- Turns five thin wires through 90° at the centre of a robot's wrist, from one still tube into another.
- Datum: wrist centre, where the two tubes' axes cross at right angles.
- Both tubes are 4.6 mm outside and 3.2 mm inside, and start 6 mm from the centre. Their far ends run in bearings.
- It sits in a 22 mm bore along the first tube's axis, with a ledge 8 mm behind the centre.
- Round each tube turns a mitre gear that starts 6.9 mm from the centre and has a 10 mm bore; its shaft starts at 10 mm.
- Grease surrounds the gears and should not reach the wires.
- The tubes' bearings fix their line, so this part must not force them.
- 1,200 a year.

The duct must be curved, or the wires would be drawn over a sharp corner. I give it the tubes' own bore of 3.2 mm and a bend radius of 6 mm. No straight core or cutter can make that, so the part is printed from PA12 powder.

The body is a disc of 21.7 mm in the 22 mm bore. The play lets it float and follow the tubes. Along the bore it has 0.3 mm: with its back right on the ledge, a print that comes out thick would push the second tube aside by as much, so the back is 7.7 mm from the centre. It ends 6 mm from the centre toward each gear, 0.9 mm short of the teeth.

Two bosses of 8 mm reach on into the gears' bores, to 9.3 mm, just short of the shafts. Each holds its tube in a seat 4.5 mm wide and 3.3 deep, with 1.75 mm of wall round it. That is a short grip, and it relies on the bearings at the tubes' far ends. The seats are sized on the mill after printing, square to each other, so that the tubes press in tight and keep grease out.

The part in build123d (millimetres):

```python
"""Wire elbow. Printed, since no straight core or cutter makes the curved duct. The origin is the wrist centre."""

import math
from collections import namedtuple
from build123d import *

X, Y, Z = Vector(1, 0, 0), Vector(0, 1, 0), Vector(0, 0, 1)
DRAFT = 1.2
STOCK = 2
LEAD_IN = 0.5
PITCH = {2: 0.4, 2.5: 0.45, 3: 0.5, 4: 0.7, 5: 0.8, 6: 1, 8: 0.75, 10: 0.75}  # M8 and M10 are fine threads
Holes = namedtuple("Holes", "kind d depth along spots")


def frame(origin, z, x=None):
    return Location(Plane(origin, x_dir=x or (Y if abs(Vector(z).X) > 0.9 else X), z_dir=z))


HUB_PILOT = 22
GUIDE_BORE = 3.2
GUIDE_BEND = 6
WIRE_ELBOW_D, WIRE_ELBOW_BACK, TUBE_BOSS, TUBE_SEAT = HUB_PILOT - 0.3, 7.7, 8, (4.5, 3.3)  # the back stands 0.3 clear of the bore's ledge
TUBE_SEATS = [Holes("room", *TUBE_SEAT, -out, [out * (GUIDE_BEND + TUBE_SEAT[1])]) for out in (Y, -Z)]


def slope(depth, angle=DRAFT):
    return depth * math.tan(math.radians(angle))


def turned(profile):
    """A solid of revolution about z from its corners (diameter, z)."""
    with BuildPart() as part:
        with BuildSketch(Plane.XZ):
            with BuildLine():
                Polyline([(d / 2, z) for d, z in profile], close=True)
            make_face()
        revolve(axis=Axis.Z)
    return part.part


def rod(d, start, along, length):
    return Solid.make_cylinder(d / 2, length, Plane(start, z_dir=along))


def drilled_depth(row):
    """How deep the drill's full diameter goes under a thread or a reamed hole."""
    return row.depth + {"tap": 2 * PITCH.get(row.d, 0), "ream": 1}.get(row.kind, 0)


def drill_size(row):
    return {"tap": round(row.d - PITCH.get(row.d, 0) + 0.01, 1), **dict.fromkeys(("ream", "pin"), round(row.d - 0.2, 1))}.get(row.kind, row.d)


def machine(rows):
    """Cuts rows of holes into the part that is being built."""
    for row in rows:
        d, core, deep = row.d, drill_size(row), drilled_depth(row)
        if row.kind == "seat":
            profile = [(d + 2 * LEAD_IN + 1.2, 0.6), (d, -LEAD_IN), (d, -deep), (0, -deep)]
        elif row.kind == "room":
            profile = [(d, STOCK + 1), (d, -deep), (0, -deep)]
        else:
            step = [(d, -row.depth), (core, -row.depth)] if core < d else []
            profile = [(d, 1), *dict.fromkeys([*step, (core, -deep)]), (0, -deep - slope(core / 2, 31))]
        cutter = turned([(0, profile[0][1]), *profile])
        add([frame(at, -row.along) * cutter for at in row.spots], mode=Mode.SUBTRACT)


def stepped(*steps, edge=LEAD_IN):
    """Corners of a shaft (or, with edge < 0, a bore) from steps (diameter, from, to), chamfered at both ends."""
    points = [(d, z) for d, *ends in steps for z in ends]
    points[1:] = [(d, z + 0.5 * (0 < abs(d - before) < 0.1)) for (before, _), (d, z) in zip(points, points[1:])]  # a change of fit is a ramp
    (d0, z0), (d1, z1) = points[0], points[-1]
    return [(d0 - 2 * edge, z0), (d0, z0 + abs(edge)), *points[1:-1], (d1, z1 - abs(edge)), (d1 - 2 * edge, z1)]


def make_dowel(d, length, edge=LEAD_IN):
    return turned([(0, 0), *stepped((d, 0, length), edge=edge), (0, length)])


reach = GUIDE_BEND + TUBE_SEAT[1]
with BuildPart() as part:
    add(frame((0, -WIRE_ELBOW_BACK, 0), Y) * make_dowel(WIRE_ELBOW_D, WIRE_ELBOW_BACK + GUIDE_BEND))
    split(bisect_by=Plane.XY.offset(-GUIDE_BEND))
    add([rod(TUBE_BOSS, (0, 0, 0), out, reach) for out in (Y, -Z)])
    with BuildLine(Plane.YZ):
        FilletPolyline((reach, 0), (0, 0), (0, -reach), radius=GUIDE_BEND)
    with BuildSketch(Plane.XZ.offset(-reach)):
        Circle(GUIDE_BORE / 2)
    sweep(mode=Mode.SUBTRACT)
    machine(TUBE_SEATS)

result = part.part
```
